Line crews open and close a disconnector on a pole by pulling down on a T-shaped lever with a hook stick from the ground, and this part is the lever's cross bar. It sits at right angles on a stem with a 25 mm shoulder and a 19.7 mm spigot, and turns with it through 90°; one end is pulled to open and the other to close, and the crew must be able to tell them apart from below. The shaft needs about 97 N·m, or 144 N·m with dry contacts, and the pull should stay within 250 N; the lever works in rain and frost, and 600 are made a year.

A flat bar of S355, 630 x 8 mm, is laser-cut. Its 20 mm hole drops over the stem's spigot, and the bar is welded there all round. Bar and stem are zinc-plated only after that, as welding would burn the zinc off and give harmful fumes.

The hook eyes are 22 mm wide and lie 288 mm from the stem on the opening side and 297 mm on the closing side. The opening end is 54 mm wide and the closing end 36 mm, so the crew can see which is which.

Square to the bar, the pull is 97 N·m / 0.288 m = 340 N, and 500 N with dry contacts. But the hook stick pulls down, and the bar slopes at 45° at both ends of its turn. At the closed end the blades leave and enter their jaws. There the pull is 97 N·m / (0.288 m x cos 45°) = 476 N, and 707 N with dry contacts. The 250 N are therefore missed; they would need an arm of 549 mm, or 815 mm with dry contacts.

The bar stands on edge to the pull, which is its stiff direction. Beside the stem's hole it is 47 mm wide, and 144 N·m bend it there with about 52 N/mm², far below the steel's yield of 355 N/mm².

The part in build123d (millimetres):

```python
"""Operating lever. The flat cross bar of a T. On the pole two M8 bolts join the flange on its stem to the shaft's; the hook stick pulls the wide end to open and the narrow one to close."""

from math import acos, atan2, cos, degrees, dist, radians, sin
from build123d import *

def polar(centre, radius, angle):
    return (centre[0] + radius * cos(radians(angle)), centre[1] + radius * sin(radians(angle)))


def heading(a, b):
    return degrees(atan2(b[1] - a[1], b[0] - a[0]))


ZERO = (0, 0)
SIDES = (-1, 1)
LEVER_L, LEVER_T, LEVER_END_R, LEVER_WAIST = 630, 8, (27, 18), (225, 21)  # a flat bar: radii of its left and right end; place and half width of its waist
LEVER_EYE, LEVER_SPIGOT_D = 22, 20


def arm(a, radius_a, b, radius_b):
    """Two round ends and their tangents."""
    way, spread = heading(a, b), degrees(acos((radius_a - radius_b) / dist(a, b)))
    root = [polar(a, radius_a, way + turn) for turn in (spread, 180, -spread)]
    tip = [polar(b, radius_b, way + turn) for turn in (-spread, 0, spread)]
    return Face(Wire([Edge.make_three_point_arc(*root), Edge.make_line(root[2], tip[0]), Edge.make_three_point_arc(*tip), Edge.make_line(tip[2], root[0])]))


def pierce(d, *places):
    """Round holes in the sketch that is being drawn."""
    with Locations(*(places or [ZERO])):
        Circle(d / 2, mode=Mode.SUBTRACT)


eyes = [(s * (LEVER_L / 2 - radius), 0) for s, radius in zip(SIDES, LEVER_END_R)]
with BuildPart() as lever:
    with BuildSketch():
        for eye, radius in zip(eyes, LEVER_END_R):
            add(arm(eye, radius, (LEVER_WAIST[0], 0), LEVER_WAIST[1]))
        pierce(LEVER_EYE, *eyes)
        pierce(LEVER_SPIGOT_D)
    extrude(amount=LEVER_T)

result = lever.part
```
